- Connects the floor of a stainless leak pan to a drain elbow below it.
- Datum: underside of the pan's floor, z counted downward, on the axis of a 15 hole in that floor. The sheet is 1.21 thick.
- Elbow: R 3/8 male thread on the same axis, pointing up. Its tip stands at z 13, and its shoulder, 22 across, at z 25.
- The part passes an opening of 40 x 30 in the deck. The axis lies 5 off the middle along the 40 side, and central across the 30.
- Carries fluorinated fluid or water without pressure, and takes the torque of a spanner when the elbow is screwed in.
- Wet for long periods.
- 400 pieces a year.

A 1.21 sheet cannot hold a pipe thread, so the thread needs a body of its own. I turn it from 304 bar, which welds to the pan and stands the wet.

The boss is 23 across. That leaves 3.2 of wall outside the 16.66 thread for the spanner's torque, and 3.5 between the boss and the nearest edge of the deck's opening.

It is 22 long. The elbow's tip reaches up to z 13, so 9 mm of thread engage, and 3 mm remain before the elbow's shoulder.

The bore is 15 right through, equal to the pan's hole and to the thread's core drill. One drill makes both, and no step holds liquid back. The thread is cut parallel, 13 deep from the lower end, and seals on the taper fitting with sealant. The lower mouth is countersunk to start the elbow.

CAD program (CadQuery, mm):

```python
"""Pan boss."""

import cadquery as cq

EDGE, BURR = 0.5, 0.3  # chamfers: lead-ins, and edges that are only broken
RC_3_8 = 16.66  # inside, at the gauge plane
PIPE_DRILL = 15  # stock drill
PAN_BOSS_D = 23
PAN_BOSS_L = 22
TAP_DEPTH = 13

boss = (
    cq.Workplane("XY")
    .circle(PAN_BOSS_D / 2)
    .circle(PIPE_DRILL / 2)
    .extrude(PAN_BOSS_L)
    .faces("<Z")
    .edges()
    .chamfer(BURR)
)

# Countersunk thread over its core hole
boss = (
    boss.faces(">Z")
    .workplane()
    .hole(RC_3_8, TAP_DEPTH)
    .faces(">Z")
    .edges()
    .chamfer(EDGE)
)

result = boss
```
